- Job: holds the ball end of a leg's push rod under a circling carrier, in a walking toy.
- Datum: the ball's centre; x points outward along the leg, z up.
- Push rod: acetal ball of 6 mm, with a 3.4 mm neck that leaves along +x and swings ±12° sideways and up and down.
- Carrier, above: a round spigot, 6.2 mm across and cut off at x = −1.5, comes down to z = 3.1 and roofs the ball. Two 4.6 mm bosses end at z = 5, at x = 2.4, y = ±6.6, for 2.2 mm tapping screws driven from below.
- Assembly: the ball is already on its leg, and this piece comes up over it.
- Load: the ball presses down with 16 N at each step, and with up to 134 N if a child holds body and leg.
- 300,000 a year; indoors.

Because the spigot closes the top, the cup can be a plain bore, open upward, with no undercut round the ball. The bore is 6.35 mm at its mouth and narrows slightly, which leaves about 0.25 mm at the ball's middle and 0.12 mm on the spigot.

PA6 runs against the acetal ball as an unlike pair, and is tough enough for shocks. The piece is injection moulded, parted under its flange.

A wedge-shaped mouth opens toward +x, about 27° to each side, so the neck never meets its edges. A flat cuts the cup off at x = 3.4. It leans 3°, so that the core can shut against the cavity there without rubbing.

The ball's load goes into a 1.5 mm floor and up to two ears, 1.8 mm thick. Their screws share it, but they stand 2.4 mm farther out than the ball, so the cup also tips, and its ears pry against the outer rims of the bosses, 2.3 mm beyond the screws. That multiplies each screw's half by (2.4 + 2.3) / 2.3 = 2.04: 16 N each in walking, 137 N at worst.

The part in FreeCAD (millimetres):

```python
"""Upper socket."""

import math
import FreeCAD as App
import Part
from FreeCAD import Vector

DEEP_DRAFT = 0.55       # ribs, posts and bores
SHUT_DRAFT = 3          # edges of notches and windows, where the mould's halves shut on each other
CLEAR = 2.4
BOSS = 4.6
LEAD_IN = 0.3
BALL_D = 6
SOCKET_R, SOCKET_FLAT, SOCKET_SCREW = 4.5, 3.4, (2.4, 6.6)


def set_in(points, inset):
    """The corners of a convex outline, counterclockwise, set in by inset."""
    corners = [Vector(x, y, 0) for x, y in points]
    moved = []
    for k, corner in enumerate(corners):
        come = (corner - corners[k - 1]).normalize()
        go = (corners[(k + 1) % len(corners)] - corner).normalize()
        left = Vector(0, 0, 1).cross(come + go).normalize()
        moved.append(corner + left * (inset / math.cos(come.getAngle(go) / 2)))
    return moved


def both_sides(points):
    """Corners on one side of the X axis, followed by their mirror images."""
    return [*points, *((x, -y) for x, y in reversed(points) if y)]


def bar(a, b, width):
    """A face with round ends about a and b."""
    r = width / 2
    along = (b - a).normalize() * r
    left = Vector(-along.y, along.x, 0)
    return Part.Face(Part.Wire([
        Part.Arc(b - left, b + along, b + left).toShape(),
        Part.LineSegment(b + left, a + left).toShape(),
        Part.Arc(a + left, a - along, a - left).toShape(),
        Part.LineSegment(a - left, b - left).toShape(),
    ]))


def prism(points, z0, z1, draft):
    """The convex outline taken from z0 down to z1, narrowing toward z1 by the draft."""
    top = [p + Vector(0, 0, z0) for p in set_in(points, 0)]
    bottom = [p + Vector(0, 0, z1) for p in set_in(points, (z0 - z1) * math.tan(math.radians(draft)))]
    loops = [top, bottom]
    for k in range(len(top)):
        loops.append([top[k - 1], top[k], bottom[k], bottom[k - 1]])
    faces = [Part.Face(Part.makePolygon(loop + loop[:1])) for loop in loops]
    return Part.makeSolid(Part.Shell(faces))


def cone(d, z0, z1, draft):
    """A disc taken from z0 down to z1, narrowing toward z1 by the draft."""
    height = z0 - z1
    return Part.makeCone(d / 2 - height * math.tan(math.radians(draft)), d / 2, height, Vector(0, 0, z1))


SOCKET_ROOF, SOCKET_SEAT, SOCKET_TOP = BALL_D / 2 + 0.1, 3.2, 5
SOCKET_SCREWS = [Vector(x, y, 0) for x, y in both_sides([SOCKET_SCREW])]


def socket_cup():
    """The cup from outside, with a leaning flat across its mouth."""
    end, wide = -SOCKET_ROOF - 1.5, 2 * SOCKET_R
    block = [(-wide, -wide), (SOCKET_FLAT, -wide), (SOCKET_FLAT, wide), (-wide, wide)]
    return cone(wide + 0.15, SOCKET_SEAT, end, DEEP_DRAFT).common(prism(block, SOCKET_SEAT, end, SHUT_DRAFT))


mouth = both_sides([(0, 0), (2.1, -2.35), (7, -4.85)])
seat = Vector(0, 0, SOCKET_SEAT)
thick = SOCKET_TOP - SOCKET_SEAT

flange = Part.makeCylinder(SOCKET_R + 0.075, thick, seat)
for at in SOCKET_SCREWS:
    ear = bar(Vector(0, 0, 0), at, BOSS + 0.2)
    ear.translate(seat)
    flange = flange.fuse(ear.extrude(Vector(0, 0, thick)))
flange = flange.removeSplitter()

socket = socket_cup().fuse(flange).removeSplitter()
socket = socket.cut(cone(BALL_D + 0.35, SOCKET_TOP, -SOCKET_ROOF, DEEP_DRAFT))
socket = socket.cut(cone(BALL_D + 0.35 + 2 * LEAD_IN, SOCKET_TOP, SOCKET_TOP - LEAD_IN - 0.05, 45))
socket = socket.cut(prism(mouth, SOCKET_TOP, -SOCKET_ROOF, DEEP_DRAFT))
for at in SOCKET_SCREWS:
    socket = socket.cut(Part.makeCylinder(CLEAR / 2, thick, at + seat))

result = socket.removeSplitter()
Part.show(result)
```
